- Upright link of a camera gimbal. It hangs from the pan arm and carries the roll motor, whose head has its centre of mass about 200 forward.
- Datum: the roll axis, at the motor's seat; y up, z to the rear.
- Roll motor behind the seat: 62 across, pilot 48 reaching 8 forward, four M3 on a 56 circle at 45°.
- Pan arm's underside at y = 191: four M5 at x ±15, z -2 and 18.
- A 4 mm stop pin for the roll movement at y = 27.3, pointing forward.
- An electronics box, 34 x 70, rides on the rear at y = 122. A 4 mm loom with its plug comes through from the front at y = 135, in a grommet for an 18 mm hole.
- Bending: 7.6 N·m per g, up to 9 g. Twist blurs the picture.
- 40 a year, in rain.

Twist matters most here, and a closed box resists it far better than an open channel of the same weight. The post is milled from 6061 as a trough, 43 wide and 32 deep with 2.5 walls and a 2 mm floor. A rebate round its rear edge takes a thin bonded lid that closes the box.

The top is a solid flange, 8 thick, with the M5 threads in two rows 20 apart. I estimate that the joint stays shut up to 96 N·m, and 9 g asks 68.

At the bottom an 8 mm ring, 68 across, holds the motor. Alone it would be a thin rim taking the whole moment. So the box runs on as a collar round the upper half of the motor, 2.5 thick and bored 63, to clear the 62 mm housing.

The floor is pierced at y = 135 for the grommet, and the ring at 27.3 for the pin.

The part in build123d (millimetres):

```python
"""Gimbal post."""

import math
from build123d import *

LEAD_IN = 0.5
PIN_BOND = 0.05
Z_PAN = 462
Z_TILT = 263
ROLL_RANGE = (-42, 42)
STOP_MARGIN = 1
MODULE_D = 62
MODULE_PILOT_D = 48
MODULE_PCD = 56
RING_T = 8
PIN_D = 4
BUFFER_D = 8
BEAM_W, BEAM_START, BEAM_WALL, BEAM_FLOOR, PAN_BACK, POST_BACK = 43, 35, 2.5, 2, 8, 24  # the post is a box, closed by a bonded lid
LID_T = 1.2
LID_LAND = 1.5
BEAM_CORNER_R = 5.5
BEAM_GROMMET = (18, 14)
POST_RING_D = 68
POST_FLANGE_T = 8
POST_SCREW_PITCH = (30, 20)
POST_LENGTH, POST_MID = Z_PAN - PAN_BACK - Z_TILT, (POST_BACK - RING_T) / 2
POST_ROOM_END = POST_LENGTH - POST_FLANGE_T
POST_COLLAR_BORE = MODULE_D + 1  # the post's box runs on as a collar round the upper half of the roll motor, and carries the head's overhang past the thin ring
POST_LOOM_HOLE = (0, 135)
YOKE_H = 32


def polar(r, angle):
    return r * math.cos(math.radians(angle)), r * math.sin(math.radians(angle))


def circle_of(pcd, count=4, start=45):
    return [polar(pcd / 2, start + k * 360 / count) for k in range(count)]


def corners(x_pitch, y_pitch):
    return [(sx * x_pitch / 2, sy * y_pitch / 2) for sx, sy in ((1, 1), (-1, 1), (-1, -1), (1, -1))]


MODULE_SCREWS = circle_of(MODULE_PCD)
ROLL_PINS = [(0, (YOKE_H + BUFFER_D) / 2 / polar(1, ROLL_RANGE[1] + STOP_MARGIN)[0])]  # over the bar on the roll motor's shaft, YOKE_H high, which meets the pin's rubber buffer either way
POST_SCREWS = corners(*POST_SCREW_PITCH)
DOWN = (Align.CENTER, Align.CENTER, Align.MAX)


def top(z):
    return Plane.XY.offset(z)


def rounded(size, radius, plane=Plane.XY, at=(0, 0)):
    with BuildSketch(plane) as sketch:
        with Locations(at):
            RectangleRounded(*size, radius)
    return sketch.sketch


def holes(plane, points, d, depth):
    with Locations(*(plane.location * Pos(*p) for p in points)):
        Cylinder(d / 2, depth, align=DOWN, mode=Mode.SUBTRACT)


def lead_in(plane, points, d):
    with Locations(*(plane.location * Pos(*p) for p in points)):
        Cone(d / 2, d / 2 + LEAD_IN, LEAD_IN, align=DOWN, mode=Mode.SUBTRACT)


CENTRE = [(0, 0)]


def motor_ring():
    """The pilot bore and four threads that take a motor module."""
    holes(top(0), CENTRE, MODULE_PILOT_D, RING_T)
    lead_in(top(0), CENTRE, MODULE_PILOT_D)
    holes(top(0), MODULE_SCREWS, 3, RING_T)


def beam_room(end, plane, grow=0.0):
    """The plan of a beam's hollow; grown by the land, that of its lid."""
    start = BEAM_START + BEAM_WALL
    return rounded((BEAM_W - 2 * BEAM_WALL + 2 * grow, end - start + 2 * grow), BEAM_CORNER_R + grow, plane, (0, (start + end) / 2))


def ring_plan(ring_d, length):
    with BuildSketch() as plan:
        Circle(ring_d / 2)
        Rectangle(BEAM_W, length, align=(Align.CENTER, Align.MIN))
        fillet([v for v in plan.vertices() if 1 < v.Y < ring_d / 2], 8)
    return plan.sketch


def ring_beam(ring_d, length, back, room_end):
    """A motor ring with a hollow beam along y, and the rebate for the lid that makes the beam stiff in torsion."""
    with BuildPart() as beam:
        extrude(ring_plan(ring_d, length), -RING_T)
        with Locations((0, BEAM_START, 0)):
            Box(BEAM_W, length - BEAM_START, back, align=(Align.CENTER, Align.MIN, Align.MIN))
        extrude(beam_room(room_end, top(BEAM_FLOOR - RING_T)), RING_T + back, mode=Mode.SUBTRACT)
        extrude(beam_room(room_end, top(back - LID_T), LID_LAND), LID_T, mode=Mode.SUBTRACT)
        motor_ring()
    return beam.part


POST_END = Plane(origin=(0, POST_LENGTH, POST_MID), x_dir=(1, 0, 0), z_dir=(0, 1, 0))

with BuildPart() as post:
    add(ring_beam(POST_RING_D, POST_LENGTH, POST_BACK, POST_ROOM_END))
    with BuildSketch():
        add(ring_plan(POST_RING_D, POST_LENGTH))
        Rectangle(2 * POST_RING_D, BEAM_START, align=(Align.CENTER, Align.MIN), mode=Mode.INTERSECT)
        Circle(POST_COLLAR_BORE / 2, mode=Mode.SUBTRACT)
    extrude(amount=POST_BACK)
    holes(POST_END, POST_SCREWS, 5, POST_FLANGE_T + 2)
    holes(top(0), ROLL_PINS, PIN_D + PIN_BOND, RING_T)
    holes(top(0), [POST_LOOM_HOLE], BEAM_GROMMET[0], RING_T)

result = post.part
```
